- One of four feet under the welded stand of a palletizing robot. It passes the load of one leg into a concrete floor.
- Datum: the leg's axis at floor level. The leg is a 160 mm square steel tube with 10 mm walls and corners rounded to 20 mm outside, welded on top of the foot, square to it and centred.
- The floor has M24 anchors, to be tightened with an ordinary socket beside the leg.
- Two level rails, 120 mm square, run from the leg to its two neighbours. They pass over the foot, 100 mm above the floor, and reach 70 mm from the leg's axis toward the stand's outside and 50 mm toward its inside.
- The four legs stand on a 704 mm square. The robot tilts the stand with up to 20 kN m, in any direction, and twists it with 9 kN m. Across the diagonal, one foot alone is lifted with 20 kN; the twist adds 4.5 kN of shear.
- Room: 400 mm square.
- Dusty mill floor, indoors.
- 1,200 a year.

The foot has to spread 20 kN of lift over its anchors and leave room for a socket, so it is a plain square plate, 300 × 300 × 20. It is cut by laser from S235, which welds readily to the leg; nothing on it needs machining.

Four 26 mm holes on a 224 square take M24 anchors with 2 mm of play. Each sits diagonally off a corner of the leg, 53 mm from it, so a socket about 50 across fits beside the tube and its weld. The rails come no nearer than 112 − 70 = 42 mm to an anchor's axis, which leaves that socket 17 mm. The holes are 38 from the plate's edges.

Each anchor takes 5 kN. Two of them bend the plate along the leg's face on a 32 mm lever: 2 × 5 kN × 32 mm = 320 N m. The section there is 300 × 20² / 6 = 20,000 mm³, so the stress is 16 MPa. Thickness therefore serves stiffness more than strength. The corners are rounded to 20.

The model, in build123d:

```python
"""Pedestal foot."""

import math
from collections import namedtuple
from build123d import *

def corners(w, h, about=(0, 0)):
    return [(about[0] + a * w / 2, about[1] + b * h / 2) for a, b in ((-1, -1), (1, -1), (1, 1), (-1, 1))]


def spot(side, level, p):
    """The point at that level of the side's axis; p holds the two other coordinates, in the order x, y, z."""
    k = "XYZ".index(side[1])
    return (*p[:k], level, *p[k:])


def on(side, level, p=(0, 0)):
    """A place on a face that looks toward that side, with its z pointing out."""
    return Plane(spot(side, level, p), (0, 1, 0) if side[1] == "X" else (1, 0, 0), spot(side, int(side[0] + "1"), (0, 0))).location


Hub = namedtuple("Hub", "x y r")
AXIS = [(0, 0)]
Facing = namedtuple("Facing", "side level size at high corner", defaults=(AXIS, 8, 11))
Bore = namedtuple("Bore", "side level d depth at", defaults=(AXIS,))
Seat = namedtuple("Seat", "side level d depth at", defaults=(AXIS,))  # a bore to H7, with a lead-in
Drill = namedtuple("Drill", "side level d depth at", defaults=(AXIS,))
Sink = namedtuple("Sink", "side level d depth at", defaults=(AXIS,))  # ends in the drill's point
Tap = namedtuple("Tap", "side level d depth at through", defaults=(AXIS, False))


class Pinhole(Seat):
    """A blind seat that is drilled and reamed in a jig, and ends in the drill's point."""


LEAD_IN = 0.8
PITCH = {3: 0.5, 4: 0.7, 5: 0.8, 6: 1, 8: 1.25, 10: 1.5, 12: 1.75, 16: 2, 20: 2.5, 24: 3}
FOOT_SIDE = 300
FOOT_THICK = 20


def outline(nodes):
    """A face through nodes, anticlockwise: (x, y, r) is a corner rounded to r, a Hub a circle that the edge wraps."""
    count = len(nodes)
    centres = [Vector(n[0], n[1]) for n in nodes]
    wraps = [n[2] if isinstance(n, Hub) else 0 for n in nodes]
    lines = []
    for k in range(count):
        m = (k + 1) % count
        span = centres[m] - centres[k]
        out = span.normalized().rotate(Axis.Z, -math.degrees(math.acos((wraps[k] - wraps[m]) / span.length)))
        lines.append([centres[k] + out * wraps[k], centres[m] + out * wraps[m]])
    ways = [(b - a).normalized() for a, b in lines]
    arcs = []
    for k, node in enumerate(nodes):
        turn = math.atan2(ways[k - 1].cross(ways[k]).Z, ways[k - 1].dot(ways[k]))
        if not wraps[k]:
            back = node[2] * math.tan(abs(turn) / 2)
            lines[k - 1][1], lines[k][0] = centres[k] - ways[k - 1] * back, centres[k] + ways[k] * back
        if node[2]:
            arcs.append(Edge.make_tangent_arc(lines[k - 1][1], ways[k - 1], lines[k][0]))
    face = Face(Wire(arcs + [Edge.make_line(a, b) for a, b in lines]))
    return face if face.normal_at().Z > 0 else -face


def section(nodes):
    return Pos(nodes.x, nodes.y) * Face(Wire.make_circle(nodes.r)) if isinstance(nodes, Hub) else outline(nodes)


def box_nodes(x0, x1, y0, y1, r):
    return [(x0, y0, r), (x1, y0, r), (x1, y1, r), (x0, y1, r)]


def spun(points):
    """A solid of revolution about Z through (radius, z) points."""
    return Solid.revolve(Face(Wire.make_polygon([(r, 0, z) for r, z in points])), 360, Axis.Z)


def cutter(cut):
    """What one machined feature takes away: its mouth is at z = 0, and the tool comes from +z."""
    if isinstance(cut, Facing):
        if isinstance(cut.size, tuple):
            w, h = cut.size
            return Solid.extrude(outline(box_nodes(-w / 2, w / 2, -h / 2, h / 2, cut.corner)), (0, 0, cut.high))
        return Solid.make_cylinder(cut.size / 2, cut.high)
    r = cut.d / 2
    if isinstance(cut, Tap) and not cut.through:
        core, end = r - PITCH[cut.d] / 2, cut.depth + 3 * PITCH[cut.d]
        return spun([(0, 0), (r, 0), (r, -cut.depth), (core, -cut.depth), (core, -end), (0, -end - 0.36 * core)])
    if isinstance(cut, Seat):
        return spun([(0, 0), (r + LEAD_IN, 0), (r, -LEAD_IN), (r, -cut.depth), (0, -cut.depth - 0.6 * r * isinstance(cut, Pinhole))])
    return spun([(0, 0), (r, 0), (r, -cut.depth), (0, -cut.depth - 0.6 * r * isinstance(cut, Sink))])


def machine(cuts):
    """Takes the listed faces, bores and holes out of the part that is being built."""
    for kind in (Facing, Seat, Bore, Sink, Drill, Tap):
        tools = [on(cut.side, cut.level, p) * cutter(cut) for cut in cuts if isinstance(cut, kind) for p in cut.at]
        if tools:
            add(tools, mode=Mode.SUBTRACT)


def square(side, r):
    return box_nodes(-side / 2, side / 2, -side / 2, side / 2, r)


nodes = square(FOOT_SIDE, 20)
thick = FOOT_THICK
holes = [(26, corners(224, 224))]
windows = ()
cuts = ()

with BuildPart() as part:
    with BuildSketch():
        add(section(nodes))
        for d, places in holes:
            with Locations(*places):
                Circle(d / 2, mode=Mode.SUBTRACT)
        for window in windows:
            add(section(window), mode=Mode.SUBTRACT)
    extrude(amount=thick)
    machine(cuts)

result = part.part
```
